Upper handle of a potato press, squeezed by hand against a lower one.

Datum is the pivot axis at mid-width, x along the lever to the rear, z up. The pivot is a 6.4 mm bore, 33 mm long, in a finished block 33 mm wide and 14 mm across there. You have to get onto it without opening it. At x 52.5, z −0.5 a 5 mm pin bridges the lever and carries the plunger; its hollowed ends fit 6 mm round legs, 24 mm between centres. They are laser welded to the legs once the lever is on the pivot, which softens 0.5 mm of skin on the legs' inner sides. The grip is 141 mm long and closes on legs of the same size and spacing. Its front is at x 142.5, z 21.5, and it rises 23.5° to the x axis. Its keys, 4.7 mm long and 19.7 mm across, are 120 mm behind its front.

The hand presses mid-grip with up to 150 N, 161 mm behind the pin measured level, and the pin pushes up with 617 N. Hangs from an 8 mm hook; dishwasher. 40,000 a year, 10,000 full squeezes each.

The worst place is the pin: 150 N × 161 mm = 24 N m, shared by two legs of 21.2 mm³, gives 570 MPa. That rules out soft stainless. I take 6 mm 301 spring steel rod, hard drawn to a yield of 1,000 MPa, CNC bent, notched and polished. Counting out the skin that the pin's weld softens takes about a tenth off the legs' section there and gives some 630 MPa, which the hard core still bears.

The same springiness solves the fitting. The rod's two ends turn inward and stop 4 mm from the middle, so each lies 12.5 mm deep in the bore. The legs are spread by a little more than that and snap in; the pin, welded in next, keeps them from spreading again.

At the block the legs run 24.5 mm from the middle, 5 mm clear of its sides. They close in to 12 mm by about x 47, ahead of the pin, and turn up at x 93 into the grip's line. Notches 5 mm long and 1 mm deep take the keys, behind the hand's centre, where bending is slight. The rod ends in a loop 32 mm wide inside for the hook.

The part in CadQuery (millimetres):

```python
"""Lever."""

from math import asin, atan, cos, hypot, sin, tan
import cadquery as cq

ROD_D, ROD_CHAMFER, TIGHT_R, EASY_R = 6, 0.5, 9, 15
LEG_Y = 12
LOOP_R, LOOP_LEAD = 19, 9  # a lead runs from a leg's corner to the start of the arc
FORK_Y = 24.5
FORK_X = 16
WAIST_X = 44
DIP_X = 93
LEVER_FALL, LEVER_RISE, LEVER_LOOP_AT, LEVER_GRIP_AT = 10, 13.5, 217, 54
STUB_Y = 4  # where the ends stop inside the pivot's bore
KEY_X, KEY_L, KEY_DEPTH, KEY_R = 120, 5, 1, 0.5  # a notch inside each leg keys the grip, where the leg hardly bends
KEY_W = 2 * (LEG_Y + KEY_DEPTH) - ROD_D


def at(place, *point):
    return cq.Vector(*(place * cq.Location(point)).toTuple()[0])


LEVER_HANDLE = cq.Location((DIP_X, 0, 0), (0, 1, 0), -LEVER_FALL - LEVER_RISE)
LEVER_GRIP = LEVER_HANDLE * cq.Location((LEVER_GRIP_AT, 0, 0))


def run_in(radius, y, lead, side):
    """A leg at y meets a ring on its +x or -x side, along a tangent: the leg's corner, and the start of the arc."""
    reach = hypot(radius, lead)
    corner = asin(y / reach)
    start = corner + atan(lead / radius)
    return (side * reach * cos(corner), y, 0), (side * radius * cos(start), radius * sin(start), 0)


def loop_points(handle, distance):
    """Corner, start of the arc and far end of a hanging loop."""
    loop = handle * cq.Location((distance, 0, 0))
    return [at(loop, *point) for point in (*run_in(LOOP_R, LEG_Y, LOOP_LEAD, -1), (LOOP_R, 0, 0))]


def rounded_polyline(points, radii):
    """Edges of an open polyline in space, with an arc at each inner corner."""
    edges = []
    start = points[0]
    for before, corner, after, radius in zip(points, points[1:], points[2:], radii):
        back, ahead = (before - corner).normalized(), (after - corner).normalized()
        half = back.getAngle(ahead) / 2
        setback = radius / tan(half)
        arc_start, arc_end = corner + back * setback, corner + ahead * setback
        arc_middle = corner + (back + ahead).normalized() * (radius / sin(half) - radius)
        edges.append(cq.Edge.makeLine(start, arc_start))
        edges.append(cq.Edge.makeThreePointArc(arc_start, arc_middle, arc_end))
        start = arc_end
    edges.append(cq.Edge.makeLine(start, points[-1]))
    return edges


def lever_path():
    corner, loop_start, loop_end = loop_points(LEVER_HANDLE, LEVER_LOOP_AT)
    arm = [(0, STUB_Y), (0, FORK_Y), (FORK_X, FORK_Y), (WAIST_X, LEG_Y), (DIP_X, LEG_Y)]
    points = [cq.Vector(x, y, 0) for x, y in arm] + [corner, loop_start]
    side = rounded_polyline(points, [TIGHT_R] + 4 * [EASY_R])
    side.append(cq.Edge.makeTangentArc(loop_start, loop_start - corner, loop_end))
    return cq.Wire.assembleEdges(side + [edge.mirror("XZ") for edge in reversed(side)])


def key_block():
    """It reaches across the gap between the legs, into the notch of each."""
    block = cq.Workplane("XY").box(KEY_L, KEY_W, 2 * ROD_D).edges("|Z").fillet(KEY_R)
    return block.val().moved(LEVER_GRIP * cq.Location((KEY_X, 0, 0)))


rod = (
    cq.Workplane("XZ", origin=(0, STUB_Y, 0))
    .circle(ROD_D / 2)
    .sweep(lever_path())
    .faces("%PLANE")
    .edges()
    .chamfer(ROD_CHAMFER)
)

result = rod.cut(cq.Workplane(obj=key_block()))
```
